On the steel fan deck of a clean bench, a closed box keeps fingers and dust off the mains parts. Two of its sides belong to the lid. This part is an end wall; the box has one at each end.

- The lid's underside is 70 mm above the deck. Its two side skirts are 177.6 mm apart inside, and it runs 20 mm past the inner face of each end wall.
- One M4 screw holds the lid at each end, midway between the skirts and 12 mm outside the wall's inner face. No screw may enter the box.
- Two cable bundles pass through each wall, in sealing grommets made for a 16 mm hole, with a 20 mm rim.
- The same part must serve both ends.
- Load: the lid's weight and the pull of its screw.
- Dry, dusty room air flows past.
- 2,000 a year.

An end wall must stand on the deck, carry the lid and take its screw outside the box. A channel does this: 70 mm high, with a 20 mm leg at the bottom to spot-weld to the deck and another at the top for the lid. Both legs point outward. With legs pointing inward, the screw's tip would end among the mains parts.

The top leg has a 5.4 mm hole for a press-in M4 nut, 12 mm from the inner face, where the nut is clear of the bend. The wall is 175 mm long, which leaves 1.3 mm to each skirt for paint and welding error.

Two 16 mm holes for the grommets lie 45 mm either side of the middle and 22 mm up, so a 20 mm rim clears the deck by 12 mm. The holes are symmetrical, and the wall turned round fits the other end.

I use 1.2 mm DC01, laser cut and bent, powder-coated with the deck.

The model, in CadQuery:

```python
"""Box wall."""

import cadquery as cq

T = 1.2
T_HEAVY = 2
LIP = 20
CLINCH = {3: 4.2, 4: 5.4, 5: 6.4}
HARNESS_HOLE = 16
BOX = (180, 305)
BOX_H = 70
BOX_PORTS = [(-45, 22), (45, 22)]
LID_HOLE = 12


def pierce(d, places, plane, depth=T_HEAVY):
    """Cylinders to cut round holes through the sheet that lies on this plane."""
    return plane.pushPoints(places).circle(d / 2).extrude(depth, both=True)


def channel(height, leg, length, t=T):
    """Bent sheet along x, open towards +y."""
    outer = (
        cq.Workplane("XY")
        .box(length, leg, height, centered=(True, False, False))
        .edges("|X and <Y")
        .fillet(2 * t)
    )
    inner = (
        cq.Workplane("XY", origin=(0, t, t))
        .box(length, leg - t, height - 2 * t, centered=(True, False, False))
        .edges("|X and <Y")
        .fillet(t)
    )
    return outer.cut(inner)


result = (
    channel(BOX_H, LIP, BOX[0] - 5)
    .cut(pierce(HARNESS_HOLE, BOX_PORTS, cq.Workplane("XZ")))
    .cut(pierce(CLINCH[4], [(0, LID_HOLE)], cq.Workplane("XY", origin=(0, 0, BOX_H))))
)
```
